The crank's hollow shaft in a fishing reel turns on a fixed post. Design that post. Heights are from the outer face of the plate that carries it.

- Plate: brass, 1.5 mm thick, with a 4.25 mm hole and 1 mm free beneath it.
- Shaft: hardened steel. Its bore is 4.0 mm from height 0.6 to 19.8 and 3.0 mm from 20.1 to 35.8. Its inner end face runs at 0.6, inside a recess 6.2 mm across.
- A DIN 6799 clip, size 1.9, keeps the shaft on. A blind nut covers the end and leaves room up to 37.5.
- Worst load on the shaft: 500 N sideways from gear teeth at height 5.9, and 144 N from the hand at 62. A one-way roller bearing round the shaft, from 9.2 to 21.2, shares it, though it has no radial rating.
- Greased, in salt air. One per reel, 20,000 a year.

Bending is greatest where the post leaves the plate, so the larger bore is used to the full: 3.95 mm up to height 18.5, then a taper to 2.95 mm. A post of 2.95 mm all the way would see 2.4 times the stress at its root.

I estimate about 260 MPa there at the worst load, provided that the roller bearing takes its share; this is still to be tested. Annealed 304 yields at about 230 MPa, so the post is cold headed from drawn wire and relies on that cold work. Heading also forms the flange without turning most of a bar away. Both running diameters are then ground, 0.05 mm under the shaft's bores.

The flange, 6 mm across and 0.6 mm high, seats on the plate and gives the shaft its thrust face. Below it, a 4.2 mm neck goes through the plate and is staked to a 5.2 mm head. The clip's groove starts at 35.85 mm, 0.05 mm past the shaft's end, and the tip ends at 37.25 mm, inside the nut.

The model, in CadQuery:

```python
"""Main post."""

import cadquery as cq

FRAME = 22.5
RING_T = 1.2
PLATE_T = 1.5
RING_OUT = FRAME + RING_T
PLATE_TOP = RING_OUT + PLATE_T
STAKE_H = 0.5
SHAFT_END = 61
POST_BORES = (4, 3)
POST_STEP = 45

MAIN_NECK = 4.2
CLIP_AT, POST_FLANGE, (POST_ROOT, POST_TIP) = SHAFT_END + 0.05 - PLATE_TOP, 0.6, (d - 0.05 for d in POST_BORES)

# (diameter, z) corners of the turned outline
MAIN_POST_OUT = [
    (0, -PLATE_T - STAKE_H),
    (5.2, -PLATE_T - STAKE_H),
    (5.2, -PLATE_T),
    (MAIN_NECK, -PLATE_T),
    (MAIN_NECK, 0),
    (6, 0),
    (6, POST_FLANGE),
    (POST_ROOT, POST_FLANGE),
    (POST_ROOT, POST_STEP - 1.3 - PLATE_TOP),
    (POST_TIP, POST_STEP - 0.3 - PLATE_TOP),
    (POST_TIP, CLIP_AT),
    (1.9, CLIP_AT),
    (1.9, CLIP_AT + 0.55),
    (POST_TIP, CLIP_AT + 0.55),
    (POST_TIP, CLIP_AT + 1.4),
    (0, CLIP_AT + 1.4),
]

result = (
    cq.Workplane("XZ")
    .polyline([(d / 2, z) for d, z in MAIN_POST_OUT])
    .close()
    .revolve(360, (0, 0), (0, 1))
    .faces(">Z")
    .edges()
    .chamfer(0.2)
)
```
